Opening a screw valve lets the oil of a hand-pumped press back to its tank. This part closes the hole where the valve's stem comes out of the steel valve block, and keeps the screw from being wound right out.

Datum: the floor of a round recess in the block, 18.5 mm across and 1 mm deep. Outward is plus.
- The hole is tapped M12 x 1, to −19 mm.
- A bonded seal 1.5 mm thick lies in the recess.
- The screw's thread ends at −9 mm when shut and must stop after 2 mm of opening.
- Stem 7.9 mm. Its O-ring, 1.5 mm cord on a 5.6 mm groove root, moves between −2 and +2 mm and turns as it goes.
- The knob's underside is at +10.5 mm; a neighbouring plug leaves 11 mm around the axis.
- Oil near tank pressure.
- 1,500 a year.

The head sits on the seal at +1.5 mm, so a shank 8.5 mm long ends at −7 mm. There it stops the screw after exactly 2 mm. The 8 mm bore covers the O-ring's whole travel and squeezes it from 1.5 to 1.2 mm, a fifth.

The ring stands 8.6 mm across before it enters. The inner mouth therefore starts at 9 mm and tapers to the bore over 1.5 mm, about 18 degrees a side, so the edge doesn't cut the ring.

Pressure is low, so strength decides nothing, and free-cutting steel turns fastest of the steels; brass turns faster still, but costs more. A 17 mm hexagon bar brings its own spanner flats; the 5 mm head ends 4 mm short of the knob. A 2 mm relief behind the thread lets the head seat squarely on its seal.

CAD program (OpenSCAD, mm):

```openscad
// Gland. z = 0 is the head's underside, at +1.5 mm from the datum; plus z is outward.

$fn = 96;

STEM_D = 8;
GLAND_THREAD_L = 8.5;
GLAND_NECK = 10.6;
GLAND_HEX = 17;
GLAND_HEX_L = 5;
GLAND_MOUTH_D = 9;
GLAND_LEAD_IN = 1.5;  // an 18 degree lead-in for the stem ring, ISO 3601-2
THREAD_CHAMFER = 0.7;
eps = 0.01;

module rod(d, z0, z1) {
    translate([0, 0, z0])
        cylinder(d = d, h = z1 - z0);
}

module cone(d0, d1, z0, z1) {
    translate([0, 0, z0])
        cylinder(d1 = d0, d2 = d1, h = z1 - z0);
}

module hexagon(flats, z0, z1) {
    translate([0, 0, z0])
        cylinder(r = flats / sqrt(3), h = z1 - z0, $fn = 6);
}

difference() {
    union() {
        hexagon(GLAND_HEX, 0, GLAND_HEX_L);
        // M12 x 1
        rotate_extrude()
            polygon([
                [0, -GLAND_THREAD_L],
                [6 - THREAD_CHAMFER, -GLAND_THREAD_L],
                [6, THREAD_CHAMFER - GLAND_THREAD_L],
                [6, -2],
                [0, -2]
            ]);
        rod(GLAND_NECK, -2 - eps, eps);
    }
    rod(STEM_D, -GLAND_THREAD_L - 1, GLAND_HEX_L + 1);

    // the lead-in, run on along its taper at both ends
    widen = eps * (GLAND_MOUTH_D - STEM_D) / GLAND_LEAD_IN;
    cone(GLAND_MOUTH_D + widen, STEM_D - widen,
         -GLAND_THREAD_L - eps, GLAND_LEAD_IN - GLAND_THREAD_L + eps);
}
```
